Design the plate that sets the shaft centres in a micro servo's gear train; 50,000 a year, for damp air. It sits in a metal seat 21.4 x 10.5 mm, R1.5 and 2.0 mm deep, over a 10.3 mm bore; its floor's centre is the datum. Below, at x 6.2, a motor with a 4.0 mm nose and flats 8 mm apart bears on height 0; at x -5.5 an 8.0 mm sensor with a keyway has its top at -2.0 mm. A 1.5 mm shaft at x -5.5 turns under 23 N of side load, its 2.5 mm collar resting at 0.3 mm. A fixed 1.2 mm pin at x 0.5 ends at -1.2 mm. Wheels of 4.9 mm radius run at x 0.5 from 1.0 mm up, and at x -5.5 from 2.0 mm up. It must align the cover above, whose round-ended hollow is 5.1 mm in radius about x ±5.5. A rib on each side of that hollow, from y ±4.35 outward, has a face toward the motor's end at x 4.46, as a lengthwise stop. Four 1.2 mm case screws pass through the seat at x ±9.9, y ±4.45.

Gear centres must hold in damp air, so I choose glass-filled PBT, which hardly swells, and mould every seat in one piece.

The plate has a 0.8 mm floor inside a 2.0 mm rim. Crush ribs on its edge exceed the seat by 0.05 mm a side, which centres it without a close fit all round. Six finer ribs centre the motor's nose, and a fence beside the flat sets its angle.

The shaft's bush has a 1.54 mm bore, 2.0 mm long with its lead-in: 23 N over 1.5 x 1.85 mm is about 8 MPa. The pin's socket is 2.15 mm deep. A keyed well, 1.6 mm deep, takes the sensor.

The upper wheel at x -5.5 rests on a raised ring at 1.95 mm. The ring spans only 240°, because the lower wheel passes 1.1 mm from that axis and needs the gap.

A spigot round the motor's end and two lugs between the wheels rise 0.8 mm into the cover's hollow, with 0.04 mm of play.

The part in build123d (millimetres):

```python
"""Gear deck. Origin: the middle of the face that lies on the case's ledges."""

from collections import namedtuple
from math import cos, radians, sin
from build123d import *

CASE_L = 23.2
CASE_W = 12.3
WALL = 1.0
DRAFT = 0.5  # degrees
LEAD_IN, BORE_LEAD_IN = 0.3, 0.15
SLIP_FIT, SEAT_FIT = 0.02, 0.05  # play on the diameter
CRUSH, FINE_CRUSH, CRUSH_R = 0.05, 0.03, 0.2  # interferences and radius of the crush ribs
BOTTOM_H, MIDDLE_H = 4.7, 13.3
SEAM_Z = BOTTOM_H + MIDDLE_H
SCREW_INSET = 1.7
SCREW_X, SCREW_Y = CASE_L / 2 - SCREW_INSET, CASE_W / 2 - SCREW_INSET
SCREWS = [(sx * SCREW_X, sy * SCREW_Y) for sx in (-1, 1) for sy in (-1, 1)]
Teeth = namedtuple("Teeth", "count shift addendum foot")
Stage = namedtuple("Stage", "module pinion wheel")
STAGE_1 = Stage(0.2, Teeth(9, 0.5, 0.9, 0.35), Teeth(48, -0.5, 1.0, 1.1))
STAGE_2 = Stage(0.2, Teeth(12, 0.45, 1.0, 0.4), Teeth(48, -0.45, 1.1, 1.15))
OUTPUT_X = -5.5
PIN_X = OUTPUT_X + STAGE_2.module * (STAGE_2.pinion.count + STAGE_2.wheel.count) / 2
MOTOR_X = PIN_X + STAGE_1.module * (STAGE_1.pinion.count + STAGE_1.wheel.count) / 2
FACE_1 = 0.8
WHEEL_GAP, END_PLAY = 0.2, 0.05
BUSH_PLAY = 0.04
GEAR_1_Z = 17.0
GEAR_2_Z = GEAR_1_Z + FACE_1 + WHEEL_GAP
PIN_D = 1.2
PIN_Z = 14.8
SHAFT_D = 1.5
COLLAR_Z = 16.3
ROOM_R = 5.1
SEAT_L, SEAT_W, SEAT_R, SEAT_DEPTH = 21.4, 10.5, 1.5, 2.0
DECK_Z = SEAM_Z - SEAT_DEPTH
DECK_T, DECK_PLAY, DECK_NOTCH_D = 0.8, 0.08, 1.6
DECK_RIB_X, DECK_RIB_Y = 8.3, 2.9  # crush ribs that hold the deck in its seat
SPIGOT_H, SPIGOT_T, SPIGOT_PLAY, SPIGOT_X = 0.8, 0.85, 0.04, 4.5  # round the motor's end of the gear room
LUG_L, RIM_GAP = 1.4, 0.3  # the two lugs between the wheels, and the room under the second wheel
PIN_BOSS_D, BUSH_D, BUSH_Z, COLLAR_ROOM_D = 2.9, 3.6, 14.3, 2.8
REST_D, REST_ANGLE = 4.4, 240  # the second gear's thrust face
WELL_WALL, WELL_DEPTH, WELL_LEDGE_D = 0.8, 1.6, 7.0
GATE_POST_X, GATE_POST_D = -0.45, 1.3
NOSE_RIBS = 6  # crush ribs that centre the motor
FENCE_L, FENCE_T, FENCE_H = 4.8, 0.8, 1.5  # clocks the motor by its flat
MOTOR_FLATS = 8
NOSE_D = 4.0
POT_D, POT_H, POT_Z = 8.0, 2.6, 11.4
POT_KEY_W, POT_KEY_DEPTH = 1.2, 0.6
ON_BASE = (Align.CENTER, Align.CENTER, Align.MIN)
ON_TOP = (Align.CENTER, Align.CENTER, Align.MAX)


def polar(radius, angle):
    return radius * cos(radians(angle)), radius * sin(radians(angle))


def lead_in(d, way=1, size=LEAD_IN):
    """The cone that chamfers the mouth of a hole of diameter d, which runs up (1) or down (-1) from the origin."""
    return Solid.make_cone(d / 2 + size, d / 2, size, Plane((0, 0, 0), z_dir=(0, 0, way)))


def sector(r0, r1, angle):
    """Part of a ring, centred on -x."""
    spots = (180 - angle / 2, 180, 180 + angle / 2)
    with BuildSketch(mode=Mode.PRIVATE) as outline:
        with BuildLine():
            for r in (r0, r1):
                ThreePointArc(*[polar(r, a) for a in spots])
            for a in spots[::2]:
                Line(polar(r0, a), polar(r1, a))
        make_face()
    return outline.sketch


def gear_room(inset=0.0):
    """The plan of the top cover's hollow, which the deck's spigots follow."""
    with BuildSketch(mode=Mode.PRIVATE) as outline:
        SlotCenterToCenter(-2 * OUTPUT_X, 2 * (ROOM_R - inset))
    return outline.sketch


def pot_outline(play=0.0):
    """The potentiometer's body with its keyway, and so the deck's well with its key."""
    with BuildSketch(mode=Mode.PRIVATE) as outline:
        Circle((POT_D + play) / 2)
        with Locations((-POT_D / 2, 0)):
            Rectangle(2 * POT_KEY_DEPTH - play, POT_KEY_W - play, mode=Mode.SUBTRACT)
    return outline.sketch


well_ledge, pad_top, socket_floor = POT_Z + POT_H - DECK_Z, GEAR_1_Z - END_PLAY - DECK_Z, PIN_Z - DECK_Z
spigot_top, lug_x = SEAT_DEPTH + SPIGOT_H, (OUTPUT_X + PIN_X) / 2
with BuildPart() as deck:
    # A rim, of which a spigot and two lugs are left standing to set the top cover to the deck
    extrude(gear_room(SPIGOT_PLAY), amount=spigot_top)
    chamfer(deck.edges().group_by(Axis.Z)[-1], LEAD_IN)
    # Plate, held in its seat by crush ribs, and at its corners by the top cover
    with BuildSketch():
        RectangleRounded(SEAT_L - 2 * DECK_PLAY, SEAT_W - 2 * DECK_PLAY, SEAT_R)
        with GridLocations(2 * DECK_RIB_X, SEAT_W + 2 * (CRUSH - CRUSH_R), 2, 2):
            Circle(CRUSH_R)
        with GridLocations(SEAT_L + 2 * (CRUSH - CRUSH_R), 2 * DECK_RIB_Y, 2, 2):
            Circle(CRUSH_R)
        with Locations(*SCREWS):
            Circle(DECK_NOTCH_D / 2, mode=Mode.SUBTRACT)
    extrude(amount=SEAT_DEPTH)
    # Room for the first wheel, with a lead-in on the spigot's ends, and for the second
    with BuildSketch(Plane.XY.offset(DECK_T)):
        add(gear_room(SPIGOT_PLAY + SPIGOT_T))
        with Locations((PIN_X, 0)):
            Circle(ROOM_R)
    extrude(amount=spigot_top, mode=Mode.SUBTRACT)
    with BuildSketch(Plane.XZ):
        Polygon((lug_x + LUG_L / 2, DECK_T), (SPIGOT_X, DECK_T), (SPIGOT_X, spigot_top - LEAD_IN), (SPIGOT_X + LEAD_IN, spigot_top), (lug_x + LUG_L / 2, spigot_top), align=None)
    extrude(amount=CASE_W, both=True, mode=Mode.SUBTRACT)
    with BuildSketch(Plane.XY.offset(GEAR_2_Z - RIM_GAP - DECK_Z)):
        with Locations((OUTPUT_X, 0)):
            Circle(ROOM_R)
            for angle in (0, 90):
                Rectangle(PIN_X - OUTPUT_X - LUG_L, CASE_W - WALL, rotation=angle)
    extrude(amount=spigot_top, mode=Mode.SUBTRACT)
    # Well of the potentiometer, open below, with a post for the gate
    with BuildSketch():
        with Locations((OUTPUT_X, 0)):
            Circle(POT_D / 2 + WELL_WALL + SEAT_FIT)
    extrude(amount=well_ledge - WELL_DEPTH, taper=DRAFT)
    with BuildSketch():
        with Locations((GATE_POST_X, 0)):
            Circle(GATE_POST_D / 2)
    extrude(amount=well_ledge - WELL_DEPTH, taper=DRAFT)
    with BuildSketch(Plane.XY.offset(well_ledge)):
        with Locations((OUTPUT_X, 0)):
            add(pot_outline(SEAT_FIT))
    extrude(amount=-WELL_DEPTH, mode=Mode.SUBTRACT)
    with Locations((OUTPUT_X, 0, well_ledge - WELL_DEPTH)):
        add(lead_in(POT_D + SEAT_FIT), mode=Mode.SUBTRACT)
        Cylinder(WELL_LEDGE_D / 2, WELL_DEPTH - well_ledge, align=ON_BASE, mode=Mode.SUBTRACT)
    # Bush of the potentiometer shaft, the seat of its collar, and the rest of the second gear
    with Locations((OUTPUT_X, 0)):
        Cylinder(BUSH_D / 2, DECK_Z - BUSH_Z, align=ON_TOP)
    with BuildSketch(Plane.XY.offset(DECK_T)):
        with Locations((OUTPUT_X, 0)):
            add(sector(COLLAR_ROOM_D / 2, REST_D / 2, REST_ANGLE))
    extrude(amount=GEAR_2_Z - END_PLAY - DECK_Z - DECK_T, dir=(0, 0, 1))
    with Locations((OUTPUT_X, 0, COLLAR_Z - DECK_Z)):
        Cylinder(COLLAR_ROOM_D / 2, spigot_top, align=ON_BASE, mode=Mode.SUBTRACT)
        Cylinder((SHAFT_D + BUSH_PLAY) / 2, COLLAR_Z - BUSH_Z, align=ON_TOP, mode=Mode.SUBTRACT)
        add(lead_in(SHAFT_D + BUSH_PLAY, -1, BORE_LEAD_IN), mode=Mode.SUBTRACT)
    # Fence and seat of the motor
    with Locations((MOTOR_X - MOTOR_FLATS / 2 - SLIP_FIT - FENCE_T / 2, 0)):
        Box(FENCE_T, FENCE_L, FENCE_H, align=ON_TOP)
    with BuildSketch():
        with Locations((MOTOR_X, 0)):
            Circle((NOSE_D + SEAT_FIT) / 2)
            with PolarLocations(NOSE_D / 2 - FINE_CRUSH + CRUSH_R, NOSE_RIBS):
                Circle(CRUSH_R, mode=Mode.SUBTRACT)
    extrude(amount=DECK_T, mode=Mode.SUBTRACT)
    with Locations((MOTOR_X, 0)):
        add(lead_in(NOSE_D - 2 * FINE_CRUSH, size=BORE_LEAD_IN), mode=Mode.SUBTRACT)
    # Boss of the gear pin
    with Locations((PIN_X, 0, pad_top)):
        Cylinder(PIN_BOSS_D / 2, pad_top - socket_floor + WELL_WALL, align=ON_TOP)
        Cylinder((PIN_D + SLIP_FIT) / 2, pad_top - socket_floor, align=ON_TOP, mode=Mode.SUBTRACT)
        add(lead_in(PIN_D + SLIP_FIT, -1, BORE_LEAD_IN), mode=Mode.SUBTRACT)

result = deck.part
```
